Inside each cooled vacuum tube sits a hot chamber. Two mounts, one turned half round from the other, hold its mouth flange and catch the loose ends of two gas lines. With four tubes that makes 480 a year.

Datum: tube axis, x sideways, y up.

- **Tube:** 304L, bore 797 mm. The mount stays in it for good.
- **Mouth flange:** bears on the mount's front face. The shut door presses it on with 804 N, shared by two mounts.
- **Screw:** M8 at (273, 258), reaching 16 mm beyond the flange.
- **Gas line:** 12.7 × 1.2 mm at (280, 220), held only at the tail, 1,567 mm from its tip. The hot flange shifts it by up to 3.3 mm. When the chamber is fitted, a 25 mm countersink in the flange must find the tip.
- **Passage:** the chamber's tail flange, 196 mm high above the axis, slides past underneath.
- **Shaft head:** a 24 mm hexagon on the door, centred at (240, 216). With the door shut, it reaches 3 mm past the mount's front face. The door floats 0.3 mm each way on its pins.

It works in vacuum.

The gas line sets the main hole. Unsupported, it would sag 0.0034 N/mm × 1,567⁴ / (8 × 193,000 × 725) = 18 mm, and the flange would miss it. A 22 mm hole lets it drop only 4.65 mm, and the countersink catches up to 6.15 mm. The same 4.65 mm leaves room for the 3.3 mm that the hot flange moves.

The mount is a corner piece, laser cut from 15 mm plate. Its curved edge has the bore's radius of 398.5 mm and gives about 138 mm of weld. Its lower edge lies at y = 199, 3 mm above the top of the tail flange that slides past. At y = 196 there would be no nominal gap, and a mount welded slightly out of place would stop the chamber from going in. The raised edge still leaves 10 mm under the gas line's hole. It's 304L like the tube, so the two weld readily.

The left edge, at x = 257, stays clear of the shaft head. The hexagon's corners reach x = 240 + 13.86 = 253.86, which leaves 3.14 mm. An edge at x = 254 would leave 0.14 mm, less than the door's float, and the head could strike the mount as the door shuts. The mouth flange's ear ends at x = 254, beside the same head, so its designer is asked to move that edge to x = 257 too.

The thickness gives the M8 thread 15 mm of grip, and the screw comes out at the back, so no air is trapped under it. Strength isn't critical: 402 N × 73 mm / (138 × 15² / 6 mm³) = 6 MPa.

The model, in OpenSCAD:

```openscad
// Inner chamber mount.

$fn = 96;

SHELL_D = 813;
SHELL_WALL = 8;
BORE_R = SHELL_D / 2 - SHELL_WALL;
GAS_INLETS = [[280, 220], [-280, -220]];
GAS_REST = 22;
EAR_ROOT = [257, 199];  // 3 clear of the door's shaft head, and of the tail flange that slides past
EAR_SCREW = [273, 258];
MOUNT_THICK = 15;
eps = 0.01;

module rounded(w, h, r) {
    offset(r = r) offset(delta = -r) square([w, h]);
}

module drill(start, d, depth) {
    translate([start[0], start[1], -eps])
        cylinder(d = d, h = depth + 2 * eps);
}

// in the shell's bore: it carries the end of a gas line, and takes a screw of the inner mouth flange
module inner_chamber_mount() {
    difference() {
        linear_extrude(MOUNT_THICK)
            intersection() {
                translate(EAR_ROOT) rounded(BORE_R, BORE_R, 6);
                circle(BORE_R, $fn = 720);
            }
        drill(GAS_INLETS[0], GAS_REST, MOUNT_THICK);
        drill(EAR_SCREW, 8, MOUNT_THICK);
    }
}

inner_chamber_mount();
```
